Battery and electronics of a pool robot come out downward on one removable piece of its hull. Datum: floor under the front axle; x across, y rearward, z up, mm.

- Closes a chassis opening 259.8 wide from y 186 to the rear face at y 378. Underside z 13, sloping up from y/z 351/13 to 378/38; rear wall ends at z 115.
- Eight 3.5 screws from below: x/y ±45/192, ±124/203, ±124/272, ±124/338.
- Two boxes stand at z 17 on 7.8 mm round feet, x ±70, y 227/259 and 314/346, each foot with a 3.5 screw. They hold a 1.42 kg pack and a 0.72 kg motor; shocks reach 5 g.
- A rubber plug enters a 14.4 × 7 socket under x/y 0/330.
- Six outside drain flaps, 42 × 48, whose 4 mm studs grip a 4 mm wall: x/y ±36/243; rear wall x ±23/±69, z 65.
- M16 charging socket: rear wall, x −107, z 72.
- Pool water; 30,000 yearly.

The piece is floor, slope and rear wall in one, moulded in PC-ABS because it carries the heavy boxes through shocks: the pack alone pushes with 1.42 × 5 × 9.81 = 70 N. The floor is 4 mm thick. The parting line climbs the slope, and one slide forms the rear wall with its holes.

Each box foot stands in a ring 2 mm high with an 8.2 mm bore. The rings take side loads, so the screws mostly hold the boxes down.

The rear wall thins upward with its draft and is only 3.1 mm thick at the height of the flap studs. A pad 0.9 mm proud brings it to 4.0 mm there, so the same flap fits floor and rear wall. Each flap covers three slots of 6 × 28 mm.

The plug's socket is deeper than the floor, so a boss rises over it and leaves a 2.5 mm roof. The outline is 0.25 mm smaller than the opening on each side.

The model, in build123d:

```python
"""Bottom cover. Carries battery, control box, pump and charging socket, and comes out downward with them."""

import math
from build123d import *

DRAFT = 0.6
SIDES = (-1, 1)
UP = (0, 0, 1)
FRONT = (0, -1, 0)
CUT = Mode.SUBTRACT
CLEAR = {2.2: 2.5, 2.9: 3.3, 3.5: 3.9, 4.2: 4.6}
TUB_X, FLOOR_Z, TUB_Y = (130, 134), (13, 17), (14, 378)
LAND_Z = 156.5
LAND_REAR = 118
TAPE_GAP = 2.7
TUB_REAR_TOP = LAND_REAR - TAPE_GAP
TUB_WALL = 3.8
TUB_SIDE = [(351, FLOOR_Z[0]), (378, 38), (378, LAND_Z), (-4, LAND_Z),
            (-50, 139), (-71, 105), (-71, 60), (-62, 30), (-44, FLOOR_Z[0])]  # y, z
HATCH_Y = 186
HATCH_X = 129.9
HATCH_SCREWS = [(45, 192), (124, 203), (124, 272), (124, 338)]
DRAINS = (36, 243)
DRAIN_STUDS = (15, -19)
TAIL_DRAINS, TAIL_DRAIN_Z, TAIL_SEAT = (-69, -23, 23, 69), 65, 0.9  # in the rear wall, lowest when it hangs by its grip
DRAIN_FLAP, DRAIN_SLOT = (42, 48, 1.5), (6, 28)
PORT, PORT_D, STORAGE_PLUG = (-107, 72), 16, (14.4, 7)  # x, z in the rear wall; the plug's socket under the battery
DECK_Z = 161
CONTROL_Y, BATTERY_Y = 243, 330
BOX_FEET = [(a * 70, b * 16) for a in SIDES for b in SIDES]


def lean(length, draft=DRAFT):
    return length * math.tan(math.radians(draft))


def rod(at, way, d, length, draft=0):
    """A round pin from at along way; with draft it narrows toward its end."""
    plane = Plane(origin=at, z_dir=way)
    return Solid.make_cone(d / 2, d / 2 - lean(length, draft), length,
                           plane) if draft else Solid.make_cylinder(d / 2, length, plane)


def polygon(points, r=0):
    """A flat face; r rounds every corner, or each by its own radius."""
    corners = list(zip(points, r if isinstance(r, list) else [r] * len(points)))
    if sum(a[0] * b[1] - a[1] * b[0] for a, b in zip(points, [*points[1:], points[0]])) < 0:
        corners.reverse()
    face = Face(Wire.make_polygon([point for point, _ in corners]))
    for point, radius in corners:
        if radius:
            face = face.fillet_2d(radius, [face.vertices().sort_by_distance(Vector(point))[0]])
    return face


def oblong(w, h, r=0, at=(0, 0)):
    return polygon([(at[0] + a * w / 2, at[1] + b * h / 2) for a, b in ((-1, -1), (1, -1), (1, 1), (-1, 1))], r)


def prism(face, start, end, draft=0, plane=Plane.XY):
    """The face, drawn on the plane, raised from one level to another; with draft it narrows toward the second."""
    way = Vector(0, 0, abs(end - start))
    solid = Solid.extrude_taper(face, way, draft) if draft else Solid.extrude(face, way)
    return (solid if end > start else solid.mirror(Plane.XY)).transform_shape(plane.offset(start).reverse_transform)


def both(half):
    """A symmetric outline from its right half."""
    return [*half, *((-x, y) for x, y in half[::-1] if x)]


def tub_room(wider=0):
    """The inside of chassis and bottom cover, which opens upward."""
    (y0, z0), (y1, z1) = TUB_SIDE[:2]
    plan = oblong(2 * (TUB_X[0] + 0.2 + wider + lean(150)),
                  TUB_Y[1] - TUB_Y[0] - 2 * TUB_WALL + 2 * lean(150), 3, (0, sum(TUB_Y) / 2))
    ramp = prism(polygon([(y0 - 4.4, z0), (y1 + 10, z0), (y1 + 10, z1 + 13.3)]), -150, 150, plane=Plane.YZ)
    return prism(plan, FLOOR_Z[1] + 150, FLOOR_Z[1], DRAFT).cut(ramp)


def tub_block():
    """What lies between the side walls, solid."""
    side = polygon([(TUB_Y[0], FLOOR_Z[0]), *TUB_SIDE[:2], (TUB_Y[1], TUB_REAR_TOP), (TUB_Y[1] - 20, TUB_REAR_TOP),
                    (TUB_Y[0] + 20, DECK_Z), (TUB_Y[0], DECK_Z)])
    return prism(side, -TUB_X[0], TUB_X[0], plane=Plane.YZ)


def hatch(gap=0):
    """The bottom cover's share of floor and rear wall."""
    return prism(oblong(2 * (HATCH_X - gap), 300, 3, (0, HATCH_Y + gap + 150)), FLOOR_Z[0] - 1, LAND_REAR, DRAFT)


def drain_places():
    """Two flaps under the floor and four behind the rear wall, each with z pointing inward. The pump's suction shuts them."""
    return [*(Pos(s * DRAINS[0], DRAINS[1], FLOOR_Z[0]) for s in SIDES),
            *(Location(Plane((x, TUB_Y[1] + TAIL_SEAT, TAIL_DRAIN_Z), (-1, 0, 0), FRONT)) for x in TAIL_DRAINS)]


def drain_holes(place):
    """Three slots, and holes for the flap's studs."""
    slots = [prism(oblong(*DRAIN_SLOT, 2, (k * 11, 3)), -1, 5.5, DRAFT) for k in (-1, 0, 1)]
    return [hole.moved(place) for hole in (*slots, *(rod((s * DRAIN_STUDS[0], DRAIN_STUDS[1], -1), UP, 4, 6.5) for s in SIDES))]


under, floor = FLOOR_Z
feet = [(x, y + at) for x, y in BOX_FEET for at in (CONTROL_Y, BATTERY_Y)]
with BuildPart() as cover:
    add(tub_block() & hatch(0.25))
    add(tub_room(5), mode=CUT)
    # sockets for the boxes' feet, and under the battery one for the magnetic storage plug
    add([rod((*at, floor - 0.5), UP, 11.6, 2.5) for at in feet] + [rod((0, BATTERY_Y, floor - 0.5), UP, 19, STORAGE_PLUG[1] - 1, DRAFT)])
    add([rod((*at, floor), UP, 8.2, 3) for at in feet], mode=CUT)
    add([rod((*at, under - 1), UP, CLEAR[3.5], 6) for at in feet + both(HATCH_SCREWS)], mode=CUT)
    add(rod((0, BATTERY_Y, under), UP, *STORAGE_PLUG, DRAFT), mode=CUT)
    # the seat of the rear flaps, the drains, and the hole for the charging socket
    seat = oblong(2 * TAIL_DRAINS[-1] + DRAIN_FLAP[0] + 2, DRAIN_FLAP[1] + 2, 4, (0, TAIL_DRAIN_Z))
    add(prism(seat, -TUB_Y[1], -TUB_Y[1] - TAIL_SEAT, plane=Plane.XZ))
    add([hole for place in drain_places() for hole in drain_holes(place)], mode=CUT)
    add(rod((PORT[0], TUB_Y[1] + 1, PORT[1]), FRONT, PORT_D + 0.3, 6), mode=CUT)

result = cover.part
```
